The moving flap at the back of a drone's wing needs an outer skin that forms its whole aerofoil and turns ±20° about a 2.5 mm rod. The rod lies 40 mm ahead of the trailing edge, where the wing is 11.2 mm thick. Along the rod, the two end lugs leave 633.4 mm between them, of which a control horn at one end takes 2 mm. A third lug, 2 mm thick, holds the rod near mid-length, its middle 317.2 mm from the end lug beside the horn. Plywood ribs bonded inside the skin carry it on the rod; two of them stand 0.4 mm clear of the middle lug, one on each side, and keep the flap in place along the rod. A screw that locks the rod sits 4.6 mm in from the horn end of the skin and is turned from below with a small hex key. Air load is about 7 N, with 0.14 N m about the rod. The wing hardly grows with heat, but the flap sees 20 to 55 °C, and rain. Left and right together: 300 a year.

One sheet of 0.5 mm ASA is laser-cut and folded hot round a rod, so the nose has no seam and no mould is needed.

The nose has a radius of 5.6 mm about the hinge. That matches the wing's 11.2 mm thickness, and the gap ahead of it stays the same through the whole ±20°. Two flat legs close at 7.2° each to a trailing edge 1.2 mm thick, with about 0.2 mm between them for adhesive. Once bonded, the section is a closed tube of about 274 mm²: 140 N mm / (2 x 274 x 0.5) = 0.5 MPa. The notch at the middle lug opens this tube, and half the moment crosses there in the two legs alone, each 35 mm wide: 3 x 70 / (2 x 35 x 0.5²) = 12 MPa at most, where ASA stands about 17 MPa in shear at 55 °C. The ribs on both sides of the notch lower that stress and keep the twist small, so they must be bonded to both legs.

The skin is 628.9 mm long. With the horn it leaves about 2.4 mm between the end lugs. Over 35 K it grows 2.0 mm.

A notch 4.6 mm wide lets the middle lug reach the rod. It is centred on the skin, so that the same piece fits the left and the right wing, and therefore lies 0.55 mm further from the horn than the lug's middle. A notch of 3.2 mm would clear the lug by only 0.05 mm on the horn side, less than cutting and folding can hold, and one of 4 mm by 0.45 mm, barely more than the ribs do. At 4.6 mm it leaves 0.75 mm, and the ribs, at 0.4 mm, meet the lug first. Two 3.4 mm holes underneath, 4.6 mm from each end, admit the key and drain water. Having one at both ends makes the left and right skins the same piece.

The model, in FreeCAD:

```python
"""Aileron skin. The origin is on the rod's axis at the middle of the skin's length: x along the rod, y toward the trailing edge, z up."""

import math

import FreeCAD as App
import Part
from FreeCAD import Vector

THIN = 2
FLAP_CHORD, FLAP_R, FLAP_T, FLAP_WEDGE = 40, 5.6, 0.5, 7.2
KEEPER_AT = 5.7
KEY_HOLE = 3.4
AILERON = dict(length=630)


def sin(angle):
    return math.sin(math.radians(angle))


def cos(angle):
    return math.cos(math.radians(angle))


def block(x, y, z):
    return Part.makeBox(x[1] - x[0], y[1] - y[0], z[1] - z[0], Vector(x[0], y[0], z[0]))


def peg(at, way, d, length):
    return Part.makeCylinder(d / 2, length, Vector(*at), Vector(*way))


def about(centre, size):
    return (centre - size / 2, centre + size / 2)


FLAP_LEG = (FLAP_CHORD - FLAP_R * sin(FLAP_WEDGE)) / cos(FLAP_WEDGE)


def teardrop(r, leg):
    """A round nose about the hinge, and two legs toward the trailing edge."""
    touch = [Vector(0, r * sin(FLAP_WEDGE), s * r * cos(FLAP_WEDGE)) for s in (1, -1)]
    ends = [p + Vector(0, cos(FLAP_WEDGE), -s * sin(FLAP_WEDGE)) * leg for p, s in zip(touch, (1, -1))]
    return [
        Part.LineSegment(ends[0], touch[0]).toShape(),
        Part.Arc(touch[0], Vector(0, -r, 0), touch[1]).toShape(),
        Part.LineSegment(touch[1], ends[1]).toShape(),
    ], ends


FLAP_START, NOTCH_W, NOTCH_BACK = THIN / 2 + 0.1, THIN + 2.6, 5  # the notch is centred on the skin, 0.55 off the lug's middle
surface = AILERON

(outer, a), (inner, b), length = teardrop(FLAP_R, FLAP_LEG), teardrop(FLAP_R - FLAP_T, FLAP_LEG), surface["length"] - FLAP_START
profile = Part.Face(Part.Wire([
    *outer,
    Part.LineSegment(a[1], b[1]).toShape(),
    *reversed(inner),
    Part.LineSegment(b[0], a[0]).toShape(),
]))
skin = profile.translated(Vector(-length / 2, 0, 0)).extrude(Vector(length, 0, 0))
skin = skin.cut(block(about(0, NOTCH_W), (-10, NOTCH_BACK), (-10, 10)))
for x in about(0, length - 2 * (KEEPER_AT - FLAP_START)):
    skin = skin.cut(peg((x, 0, 0), (0, 0, -1), KEY_HOLE, 2 * FLAP_R))

result = skin
Part.show(result)
```
